Each side of the robot's torso has an upright window with round ends, 72 mm wide and 264 mm high, that wants a dark trim piece to close it. We need 400 a year.

The torso wall is 3 mm thick. Measure from its outer face at the window's upright centreline, where the front and back shells meet: each shell leans inward by 1° away from that line. The two shells close round the window from front and rear, so your piece can be put in before the second shell goes on. Behind the wall there is free room to 8 mm from the outer face; a thin cable runs beyond that. Nothing loads it except a bumped elbow or a cleaning cloth, but it must not fall out or be pushed in from outside.

The shells close round the window, so they can hold the trim themselves. I give it a face that fits the window with 0.3 mm of play along its sides and a flange that reaches 4 mm past the window's edge behind the wall. The flange stops it from coming out, and a bond to the front shell keeps its front half from going in. The bond alone doesn't hold the rear half against a push: that hangs about 70 mm from the bond on a 1.8 mm face, and without a hold of its own, 10 N on its rear edge bends it in by roughly 5 mm, out of the window. So a lip runs along the straight rear edge, 190 mm long and 1.5 mm thick. It rises from the face's rim and lies 3 mm over the back shell's outside with 0.3 mm of play. The back shell slides in under it, and the same piece, turned end for end, serves the other side.

The face lies 1 mm below the torso's surface, so a small mismatch between the shells doesn't show as a step. Face, flange and lip follow the 1° lean to each side of the joint. The face is 1.8 mm thick and the flange 1.5 mm; the whole ends 4.6 mm inside the surface. The lip stands 1.8 mm outside it, and its long outer edges are round, so that a cloth slides over them.

Sintered PA12, painted, needs no tool, which suits 400 small pieces a year. It holds about ±0.3%, which is ±0.8 mm over the height of the face, and 0.3 mm of play at each end doesn't cover that. So the face is another 0.5 mm shorter at each end: it is 262.4 mm high and has 0.8 mm of play there. The flange closes the gap from behind.

The model, in FreeCAD:

```python
"""Flank strip, drawn where it sits in the torso: x points outward from the torso's middle, y to the rear, and the wall's outer face is at x = 120 on the window's upright centreline, y = 0. The window's middle is at z = 889."""

import math
import FreeCAD as App
import Part
from FreeCAD import Vector

PANEL = 3
DRAFT = 1
TORSO_HALF = 120
STRIP_W, STRIP_H, STRIP_Z = 72, 264, 889
END_PLAY = 0.5  # more play at each end of the face, for what sintering adds to its height
LIP_L, LIP_T, LIP_OVER = 190, 1.5, 3  # the last is how far the lip lies over the back shell
LEAN = math.tan(math.radians(DRAFT))


def outline(points):
    """A face through points."""
    return Part.Face(Part.makePolygon(points + points[:1]))


def slot(v0, v1, r, x):
    """An upright oblong with its centres at v0 and v1."""
    a, b = Vector(x, r, v0), Vector(x, r, v1)
    c, d = Vector(x, -r, v1), Vector(x, -r, v0)
    curves = [
        Part.LineSegment(a, b),
        Part.Arc(b, Vector(x, 0, v1 + r), c),
        Part.LineSegment(c, d),
        Part.Arc(d, Vector(x, 0, v0 - r), a),
    ]
    return Part.Face(Part.Wire([curve.toShape() for curve in curves]))


def strip_outline(x, grow=0, shorter=0):
    """The window's outline, grown all round and then made so much shorter at each end."""
    return slot(STRIP_Z - (STRIP_H - STRIP_W) / 2 + shorter, STRIP_Z + (STRIP_H - STRIP_W) / 2 - shorter, STRIP_W / 2 + grow, x)


def roof(half, t0, t1, lean):
    """A slab that follows a drafted flank, from t0 to t1 within it."""
    points = [Vector(half - t - lean * abs(u), u, 0) for t, way in ((t0, 1), (t1, -1)) for u in (-90 * way, 0, 90 * way)]
    return outline(points).extrude(Vector(0, 0, 1300))


def rear_lip():
    """Rises from the face's straight rear edge and lies over the back shell, which slides in under it."""
    rim, end, top = STRIP_W / 2 - 0.3, STRIP_W / 2 + LIP_OVER, -0.3 - LIP_T
    corners = [(top, rim - 2), (top, end), (-0.3, end), (-0.3, rim), (1.5, rim), (1.5, rim - 2)]  # depth within the flank, y
    points = [Vector(TORSO_HALF - t - LEAN * y, y, STRIP_Z - LIP_L / 2) for t, y in corners]
    lip = outline(points).extrude(Vector(0, 0, LIP_L))
    # the two long outer edges
    edges = [e for e in lip.Edges if e.BoundBox.ZLength > LIP_L - 1 and e.CenterOfMass.x > TORSO_HALF + 0.5]
    return lip.makeFillet(0.7, edges)


along = Vector(30, 0, 0)
face = strip_outline(100, -0.3, END_PLAY).extrude(along).common(roof(TORSO_HALF, 1, PANEL + 1, LEAN))
flange = strip_outline(100, 4).extrude(along).common(roof(TORSO_HALF, PANEL + 0.1, PANEL + 1.6, LEAN))
pocket = strip_outline(100, -2.3, END_PLAY).extrude(along).common(roof(TORSO_HALF, 2.8, 9, LEAN))

strip = face.fuse(flange).removeSplitter()
strip = strip.cut(pocket)
strip = strip.fuse(rear_lip()).removeSplitter()

result = strip
Part.show(result)
```
